A robot's plastic cover has a rectangular opening in its roof, 58 × 56 mm. Design the panel that closes it from inside.

Datum: the centre of the opening, on the flat seat under the roof. The seat measures 82 mm along the arm and 62 mm across. Four countersunk holes for M3 screws come through the roof at x ±35, y ±24; the screws' tips reach 4.5 mm past the seat. A motor's top lies 13.5 mm below the seat.

The panel is visible from above and carries no load beyond a hand leaning on it. The surroundings are dry. There should be no loose nuts inside the cover. Each robot takes one, so 300 a year.

With no nuts allowed, the panel itself must hold the threads. That settles the thickness: 4 mm of 5052-H32 gives an M3 screw eight turns and uses nearly all of the 4.5 mm that it reaches. In 2 mm sheet only four turns would hold.

The outline matches the seat, 82 × 62 mm, with 3 mm corners. It overlaps the opening by 12 mm at the ends, where the screws sit, and by 3 mm at the sides. A hand pressing from above is carried by the four screws. The motor stays 9.5 mm below the panel and 9 mm below the screw tips.

It is a flat piece, so it is laser-cut, then drilled and tapped in a jig. Paint gives it an even face in the opening.

The model, in FreeCAD:

```python
"""Window plate. z = 0 is its underside; its top, at z = 4, lies against the seat under the roof."""

import FreeCAD as App
import Part
from FreeCAD import Vector

PANE_L = 82
PANE_W = 62
PANE_R = 3
PANE_T = 4
PANE_SCREWS = [(a * 35, b * 24) for a in (-1, 1) for b in (-1, 1)]


def holes(places, d, depth):
    return [Part.makeCylinder(d / 2, depth, Vector(x, y, 0)) for x, y in places]


plate = Part.makeBox(PANE_L, PANE_W, PANE_T, Vector(-PANE_L / 2, -PANE_W / 2, 0))
corners = [e for e in plate.Edges if abs(e.Vertexes[0].Z - e.Vertexes[-1].Z) > PANE_T / 2]
plate = plate.makeFillet(PANE_R, corners)
plate = plate.cut(holes(PANE_SCREWS, 3, PANE_T))

result = plate
Part.show(result)
```
